This is the front end piece of a servo motor. It bolts the motor to a machine and carries the front bearing. Stations run back from the mounting face, on the shaft's axis.

- Machine: 82 mm square face, pilot 50 j6 × 2.5, four M6 screws on a 95 mm circle.
- Shaft seal 15 × 28 × 7, from 1.5 to 8.5.
- Bearing 6203 (40 mm outside, 12 wide), from 11 to 23, held both ways. It carries 600 N radially and up to 215 N forwards.
- A shaft circlip 24 mm across at 10 to 11 is fitted from the front.
- Motor body: joint face at 8, register bore 75 H7 and 6 deep, to be sealed. Four M4 screws at (±36.5, ±22) enter 5 mm from behind, and a 2 mm pin sits at (21, −37).
- Live windings start at 30; stay 2 mm away.
- Coolant splash outside, IP65.
- 10,000 a year.

The piece needs a plate, a deep bearing hub and a register on one axis. At 10,000 a year I die-cast it in A380 and turn only the working faces, which carry 0.5 mm of stock.

The plate is 8 mm thick. The M4 threads are 6.1 mm deep and their drilled holes 7.2 mm, so 0.8 mm stays closed at the front. The hub is 48 mm outside, 4 mm thick round the bearing, and ends at 27, clear of the windings. A shoulder at 11 and a groove for a 40 mm circlip hold the bearing. The 26 mm throat lets the shaft's circlip through from the front.

Between hub and register I core the metal away to a 4 mm web and tie the two with six ribs. A narrow cored ring round the seal's seat keeps that wall from becoming a thick lump. The spigot is 5 mm long, 0.03 mm under the register, with an O-ring groove whose floor lies 1.15 mm inside the register.

The part in CadQuery (millimetres):

```python
"""Flange."""

import math
import cadquery as cq

STOCK = 0.5  # on the faces of a casting that are machined
NOSE = 0.4  # left in turned inside corners
LEAD = 0.5  # lead-in chamfers
SLIP = 0.03  # play of a spigot or a pilot bore, on the diameter
PITCH = {3: 0.5, 4: 0.7, 5: 0.8}
PIN_D = 2
PIN_SET = 5.5
FLANGE_W, FLANGE_T, FLANGE_CORNER, FLANGE_DRAFT = 82, 8, 7, 1
PILOT_D, PILOT_H = 50, 2.5
RECESS_D, RECESS_Z = 40, 1.5
BOLT_CIRCLE, BOLT_HOLE, BOLT_CORE, BOLT_SINK = 95, 6.6, 6, 7.8
HUB_D, HUB_END, HUB_THROAT, HUB_RELIEF = 48, 27, 26, 36
MOAT_W, MOAT_FLOOR = 2.4, 5  # cored round the seal's seat
FLANGE_WEB, FLANGE_RIBS, RIB_T = 4, 6, 2.5
TIE_X, TIE_Y = 36.5, 22
REGISTER_D, SPIGOT_L, SPIGOT_BORE = 75, 5, 69
CORD_GROOVE_W = 2
CORD_GROOVE_DEPTH = 1.15
DOWEL_SPOT = (21, -37)  # a pin at each end clocks flange and rear housing to the body within 0.2 degrees
SEAL = (15, 28, 7)  # DIN 3760: shaft, bore, width
FRONT_BEARING = (17, 40, 12, 24.4)  # 6203: bore, outside, width, inner ring's outside
FRONT_BEARING_AT = 11
BORE_CLIP = dict(t=1.75, groove=42.5, slot=1.85, lug=5.8, b=3.9, hole=2.5, gap=7)  # DIN 472 40 x 1.75
TIE_SPOTS = [(i * TIE_X, j * TIE_Y) for i, j in ((1, 1), (-1, 1), (-1, -1), (1, -1))]
TIE_TAP = 6.1


def polar(r, angle):
    return r * math.cos(math.radians(angle)), r * math.sin(math.radians(angle))


def lean(height, angle):
    return height * math.tan(math.radians(angle))


BOLT_SPOTS = [polar(BOLT_CIRCLE / 2, 45 + 90 * k) for k in range(4)]


def outline(points):
    """A closed sketch through (u, v) or (u, v, corner radius)."""
    corners = [p[:2] for p in points]
    sketch = cq.Sketch().polygon(corners + corners[:1])
    for u, v, radius in (p for p in points if len(p) == 3):
        sketch = sketch.vertices(cq.selectors.NearestToPointSelector((u, v, 0))).fillet(radius).reset()
    return sketch


def turned(points):
    """A solid of revolution about z, from its section in (r, z)."""
    return cq.Workplane("XZ").placeSketch(outline(points)).revolve(360, (0, 0, 0), (0, 1, 0))


def ring(bore, outside, z0, z1):
    """A plain ring."""
    a, b = bore / 2, outside / 2
    return turned([(a, z0), (b, z0), (b, z1), (a, z1)])


def drill_depth(d, tap_depth):
    return tap_depth + 1.5 * PITCH[d] + 0.05


def drilled(d, depth):
    """A blind hole down from z = 0, with the drill's point."""
    return turned([(0, 0), (d / 2, 0), (d / 2, -depth), (0, -depth - lean(d / 2, 20))])


def spigot_cut(bore, face, way, reach):
    """The turned line of a spigot that stands on z = face: from its end out over the joint face."""
    r, end = (bore - SLIP) / 2, face + way * SPIGOT_L
    return [(r - 4, end), (r - LEAD, end), (r, end - way * LEAD), (r, face, NOSE), (reach, face)]


def cord_groove(bore, face, way):
    """Floor diameter and both flanks of the O-ring groove in a spigot."""
    middle = face + way * SPIGOT_L / 2
    return bore - 2 * CORD_GROOVE_DEPTH, middle - CORD_GROOVE_W / 2, middle + CORD_GROOVE_W / 2


def outside_of(line, way):
    """What the lathe takes off outside a turned line, toward the end that points out of the chuck."""
    top = line[0][1] + way
    return turned(line + [(line[-1][0], top), (line[0][0], top)])


def inside_of(line, way):
    """What the lathe takes out of a bore whose line starts at its mouth."""
    top = line[0][1] + way
    return turned(line + [(0, line[-1][1]), (0, top), (line[0][0], top)])


HUB_SHOULDER = FRONT_BEARING_AT - 0.5
SEAL_FLOOR = RECESS_Z + SEAL[2]
FLANGE_REACH = FLANGE_W * 0.7
FLANGE_FRONT = [(RECESS_D / 2 - 2, -PILOT_H), (PILOT_D / 2 - LEAD, -PILOT_H), (PILOT_D / 2, LEAD - PILOT_H), (PILOT_D / 2, 0, NOSE), (FLANGE_REACH, 0)]
FLANGE_RECESS = [(RECESS_D / 2 + LEAD, -PILOT_H), (RECESS_D / 2, LEAD - PILOT_H), (RECESS_D / 2, RECESS_Z, NOSE), (SEAL[1] / 2 + 0.3, RECESS_Z),
                 (SEAL[1] / 2, RECESS_Z + 0.8), (SEAL[1] / 2, SEAL_FLOOR, NOSE), (HUB_THROAT / 2 - 1, SEAL_FLOOR)]
FLANGE_BACK = spigot_cut(REGISTER_D, FLANGE_T, 1, FLANGE_REACH)
FLANGE_SEAT = [(HUB_D / 2 + 1, HUB_END), (FRONT_BEARING[1] / 2 + LEAD, HUB_END), (FRONT_BEARING[1] / 2, HUB_END - LEAD), (FRONT_BEARING[1] / 2, FRONT_BEARING_AT, NOSE),
               (HUB_RELIEF / 2, FRONT_BEARING_AT), (HUB_RELIEF / 2 - 1, HUB_SHOULDER), (HUB_THROAT / 2, HUB_SHOULDER), (HUB_THROAT / 2, SEAL_FLOOR - 1)]
BORE_CLIP_AT = FRONT_BEARING_AT + FRONT_BEARING[2]
BORE_CLIP_GROOVE = (BORE_CLIP["groove"], BORE_CLIP_AT, BORE_CLIP_AT + BORE_CLIP["slot"])


def flange_casting():
    pilot, recess, seal, throat, seat = PILOT_D / 2 + STOCK, RECESS_D / 2 - STOCK, SEAL[1] / 2 - STOCK, HUB_THROAT / 2 - STOCK, FRONT_BEARING[1] / 2 - STOCK
    front, back, end, hub_end = -PILOT_H - STOCK, FLANGE_T + STOCK, FLANGE_T + SPIGOT_L + STOCK, HUB_END + STOCK
    hub, spigot, inside, moat = HUB_D / 2, REGISTER_D / 2 + STOCK, SPIGOT_BORE / 2, HUB_RELIEF / 2

    plate = (
        cq.Workplane("XY", origin=(0, 0, -STOCK))
        .placeSketch(cq.Sketch().rect(FLANGE_W, FLANGE_W).vertices().fillet(FLANGE_CORNER).reset())
        .extrude(back + STOCK, taper=FLANGE_DRAFT)
        .cut(ring(0, 2 * spigot - 2, -1, back + 1))
    )
    # pilot, seal seat, bearing hub and spigot, with a cored pocket between the last two
    core = turned([
        (spigot + 1.5, -STOCK), (pilot + 0.15, -STOCK, 0.8), (pilot, front), (recess, front), (recess - 0.25, RECESS_Z - STOCK, 0.8), (seal, RECESS_Z - STOCK),
        (seal - 0.45, SEAL_FLOOR - STOCK), (throat - 0.2, SEAL_FLOOR - STOCK), (throat, FRONT_BEARING_AT),
        (moat - MOAT_W, FRONT_BEARING_AT), (moat - MOAT_W + 0.4, MOAT_FLOOR, 0.7), (moat - 0.4, MOAT_FLOOR, 0.7), (moat, FRONT_BEARING_AT + STOCK),
        (seat - 0.7, FRONT_BEARING_AT + STOCK, 0.6), (seat, hub_end),
        (hub, hub_end), (hub + lean(hub_end - FLANGE_WEB, 2), FLANGE_WEB, 1.5), (inside - lean(end - FLANGE_WEB, 3), FLANGE_WEB, 1.5), (inside, end),
        (spigot, end), (spigot + 0.3, back, 0.8), (spigot + 1.5, back)])
    ribs = (
        cq.Workplane("XY", origin=(0, 0, FLANGE_WEB - 1))
        .polarArray((hub + inside + 1) / 2, 0, 360, FLANGE_RIBS)
        .rect(inside - hub + 1, RIB_T + 0.8)
        .extrude(end - FLANGE_WEB - 1, taper=3)
    )

    def at_rib_foot(edge):
        """Where the flank of a rib meets the pocket."""
        c = edge.Center()
        r, step = math.hypot(c.x, c.y), 360 / FLANGE_RIBS
        angle = (math.degrees(math.atan2(c.y, c.x)) + step / 2) % step - step / 2
        off_middle = abs(r * math.sin(math.radians(angle)))
        return hub < r < inside + 0.5 and FLANGE_WEB - 0.1 < c.z < end - 2.1 and off_middle < RIB_T

    bolt_cores = cq.Workplane("XY", origin=(0, 0, back)).pushPoints(BOLT_SPOTS).circle(BOLT_CORE / 2).extrude(-back - 1, taper=3)
    return plate.union(core).union(ribs).edges().filter(at_rib_foot).fillet(0.6).cut(bolt_cores)


floor, z0, z1 = cord_groove(REGISTER_D, FLANGE_T, 1)
flange = (
    flange_casting()
    .cut(outside_of(FLANGE_FRONT, -1))
    .cut(inside_of(FLANGE_RECESS, -1))
    .cut(outside_of(FLANGE_BACK, 1))
    .cut(inside_of(FLANGE_SEAT, 1))
    .cut(ring(floor, REGISTER_D + 1, z0, z1))
    .cut(ring(0, *BORE_CLIP_GROOVE))
    .cut(drilled(PIN_D, PIN_SET).translate((*DOWEL_SPOT, FLANGE_T)))
)

result = (
    flange.copyWorkplane(cq.Workplane("XY", origin=(0, 0, FLANGE_T)))
    .pushPoints(BOLT_SPOTS)
    .cskHole(BOLT_HOLE, BOLT_SINK, 90)
    .pushPoints(TIE_SPOTS)
    .hole(4 - PITCH[4], drill_depth(4, TIE_TAP))
    .pushPoints(TIE_SPOTS)
    .hole(4, TIE_TAP)
)
```
